- Closes one of six bays in a grab's head against flying refuse. Fitters remove it to reach hoses and valves.
- Datum: p outward from the grab's axis along the bay's middle, u sideways, height 0 on the upper tie.
- Upper tie: flat top, edge at p 350, M8 threads at p 321, u ±70.
- Deck: underside at height −423, edge at p 405, M8 threads from below at p 380, u ±70.
- The welded frame's heights vary by a millimetre or two.
- Guards leave 269 mm between them at the top, at p 365, and 279 mm at the foot, at p 424. Nearer the axis they leave less.
- Below the deck, the guards' cheeks reach 89 mm from rib planes that stand 30° either side, from radius 372 outward.
- In one bay, a 56 mm power inlet stands on the tie at p 304, u 0.
- 180 a year, all interchangeable.

A welded frame never matches a folded sheet exactly, so the panel is fixed at one end only. It hangs by its upper lip on two M8 screws. The lower lip floats on 10 mm shoulder screws in 12 mm holes, with 2.5 mm of play up and down.

It is 5 mm S355, laser-cut, with both lips folded inward. The face leans out by 59 mm over its height to pass outside the deck. It widens from 253 to 266 mm, which leaves a gap of some 6 mm to each guard at the outer side. The guards close in behind it, so the gap shrinks to 3 mm at the face's inner edges near the foot, and at the upper lip's corners.

The lips are 60 mm deep. Their inner corners are cut off at 45°, from 232 to 166 mm wide. Square corners on the lower lip would run into the guards' cheeks.

A half-round notch of 30.5 mm radius in the upper lip clears the power inlet. Every panel has it, so any one fits any bay.

CAD program (build123d, mm):

```python
"""Panel. x runs outward from p 365, y sideways, and z up from the upper lip's top, 5 mm above the tie.

TIE_Z and DECK_Z count from the top of the grab's lid.
"""

from math import atan2, degrees, hypot, radians, tan
from build123d import *

INLET_P = 304
INLET_D = 56
TIE_Z = -144
DECK_Z = -542
DECK_T = 25
PANEL_T, PANEL_BEND = 5, 10
PANEL_TOP_P, PANEL_FOOT_P = 365, 424
PANEL_TOP_W, PANEL_FOOT_W, PANEL_FOLD_W, PANEL_LIP_W = 253, 266, 232, 166
PANEL_LIP, PANEL_SCREW_IN, PANEL_SCREW_U = 60, 44, 70
PANEL_PLAY, PANEL_HOLES = 2.5, (10, 12)  # it hangs by its upper lip; the lower one floats on shoulder screws
PANEL_H = TIE_Z - DECK_Z + DECK_T + PANEL_PLAY + 2 * PANEL_T
CUT = Mode.SUBTRACT
ON_BASE = (Align.CENTER, Align.CENTER, Align.MIN)


def round_bar(d, z0, z1, mode=Mode.ADD):
    with Locations((0, 0, z0)):
        Cylinder(d / 2, z1 - z0, align=ON_BASE, mode=mode)


run, outer = PANEL_FOOT_P - PANEL_TOP_P, PANEL_BEND + PANEL_T
lean = atan2(run, PANEL_H)
top, foot = outer * tan(radians(45) - lean / 2), hypot(run, PANEL_H) - outer * tan(radians(45) + lean / 2)
with BuildPart() as panel:
    with BuildSketch(Plane.XZ) as section:  # face and both lips
        Polygon((-2 * PANEL_LIP, 0), (run - 2 * PANEL_LIP, -PANEL_H), (run, -PANEL_H), (0, 0), align=None)
        fillet(section.vertices().sort_by(Axis.X)[-2:], outer)
        offset(amount=-PANEL_T, mode=CUT)
        Polygon((-PANEL_LIP, 0), (-3 * PANEL_LIP, 0), (-3 * PANEL_LIP, -PANEL_H), (run - PANEL_LIP, -PANEL_H),
                (run - PANEL_LIP, outer - PANEL_H), (-PANEL_LIP, -outer), align=None, mode=CUT)
    extrude(amount=PANEL_FOLD_W / 2, both=True)
    lip_corners = panel.edges().filter_by(Axis.Z).filter_by(lambda e: abs(e.length - PANEL_T) < 1e-3)
    chamfer([e for e in lip_corners if min(abs(e.center().X - x + PANEL_LIP) for x in (0, run)) < 1e-3], (PANEL_FOLD_W - PANEL_LIP_W) / 2)
    with BuildSketch(Plane(Rot(0, 90 - degrees(lean), 0))):  # the face reaches on to the guards
        Polygon((top, -PANEL_TOP_W / 2), (foot, -PANEL_FOOT_W / 2), (foot, PANEL_FOOT_W / 2), (top, PANEL_TOP_W / 2), align=None)
    extrude(amount=-PANEL_T)
    for d, lip in zip(PANEL_HOLES, ((-PANEL_SCREW_IN, 0, -PANEL_T), (run - PANEL_SCREW_IN, 0, -PANEL_H))):
        with Locations(lip), GridLocations(0, 2 * PANEL_SCREW_U, 1, 2):
            round_bar(d, 0, PANEL_T, CUT)
    with Locations((INLET_P - PANEL_TOP_P, 0)):
        round_bar(INLET_D + 2 * PANEL_PLAY, -PANEL_T, 0, CUT)

result = panel.part
```
